In each pole of a 250 A contactor, a moving bridge joins two fixed contacts. Sizes are in mm, outward from the pole's centre and forward from the bridge's seat.
- Carrier: a column 11.7 deep, with a window 13.8 wide up to 7 forward and 16.4 wide from there to 22. A 1.5 peg hangs from its roof. The bridge, with its tips on, enters through the wide part. Closed, it rides 3 off its seat.
- Tips: 14 x 12 x 2, centred 16 out, on the rear face.
- Spring: 5.5 inside, on the front face, 35 N when closed.
- Arc plates: from 27 out, between 2 behind the seat and 11.2 forward. Their notches are 14 wide, 7.5 deep at the sides and 12 in the middle. The arc must be led into them.

That makes 90,000 a year.

Current sets the narrowest place. The neck that rides in the window is 13.4 x 6 mm, 80 mm², so 250 A gives 3.1 A/mm² in ETP copper. It is stamped from 6 mm strip.

Beside the neck the bridge is 16 mm wide. These shoulders overlap the window's edges by 1.1 mm a side, so the bridge can't slide out endways, yet it still passes the 16.4 mm part of the window.

The ends turn forward at 35 degrees as horns, to draw the arc off the tips. They are 9 mm wide, which leaves 2.5 mm a side in the plates' notches, and reach 6.8 mm into them. The bend starts at 22 mm, where the tip ends, and its inner radius is one thickness.

The horns rise to 10.5 mm. With the tips that makes 12.5 mm, and the way in, between guide and peg, is 13.5 mm high. A half-sheared peg, 4.8 mm across, centres the spring without another part.

The model, in OpenSCAD:

```openscad
// Bridge.

$fn = 96;

SIDES = [1, -1];
BAR_W = 16;
BRIDGE_T = 6;
NECK = [13.4, 12.2];
HORN_Y = 22;
HORN_ANGLE = 35;
HORN_W = 9;
HORN_L = 6;
PEG_D = 4.8;
PEG_H = 1.5;
NOTCH = [9.5, NECK[1]];
NOTCH_R = 0.5;
NOTCH_X = (NECK[0] + NOTCH[0]) / 2;

radius = 1.5 * BRIDGE_T;
bend_steps = 24;
eps = 0.01;

// A whole outline from its right half
function mirrored(half) =
    concat(half, [for (i = [len(half) - 1 : -1 : 0]) [-half[i][0], half[i][1]]]);

// One face of the bar: round the bend at radius r, then out to the horn's tip
function horn_face(r) = concat(
    [for (i = [0 : bend_steps])
        let (a = -90 + HORN_ANGLE * i / bend_steps)
        [HORN_Y + r * cos(a), radius + BRIDGE_T / 2 + r * sin(a)]],
    [[HORN_Y + r * sin(HORN_ANGLE) + HORN_L * cos(HORN_ANGLE),
      radius + BRIDGE_T / 2 - r * cos(HORN_ANGLE) + HORN_L * sin(HORN_ANGLE)]]
);

module bar() {
    under = horn_face(radius + BRIDGE_T / 2);
    top = horn_face(radius - BRIDGE_T / 2);
    half = concat(under, [for (i = [len(top) - 1 : -1 : 0]) top[i]]);
    rotate([90, 0, 90])
        linear_extrude(height = BAR_W, center = true)
            polygon(mirrored(half));
}

module rounded_rectangle(size, r) {
    offset(r = r)
        square([size[0] - 2 * r, size[1] - 2 * r], center = true);
}

module pocket(size, height, r) {
    translate([0, 0, -eps])
        linear_extrude(height = height + 2 * eps)
            rounded_rectangle(size, r);
}

difference() {
    union() {
        bar();
        // A half-sheared peg seats the spring
        translate([0, 0, BRIDGE_T - eps])
            cylinder(d = PEG_D, h = PEG_H + eps);
    }

    for (s = SIDES)
        translate([s * NOTCH_X, 0, 0])
            pocket(NOTCH, BRIDGE_T, NOTCH_R);

    for (a = SIDES, b = SIDES)
        translate([a * (HORN_W + BAR_W) / 2, b * (HORN_Y + BAR_W / 2), 0])
            pocket([BAR_W, BAR_W], 2 * BRIDGE_T, NOTCH_R);

    translate([0, 0, -eps])
        cylinder(d = PEG_D, h = PEG_H + eps);
}
```
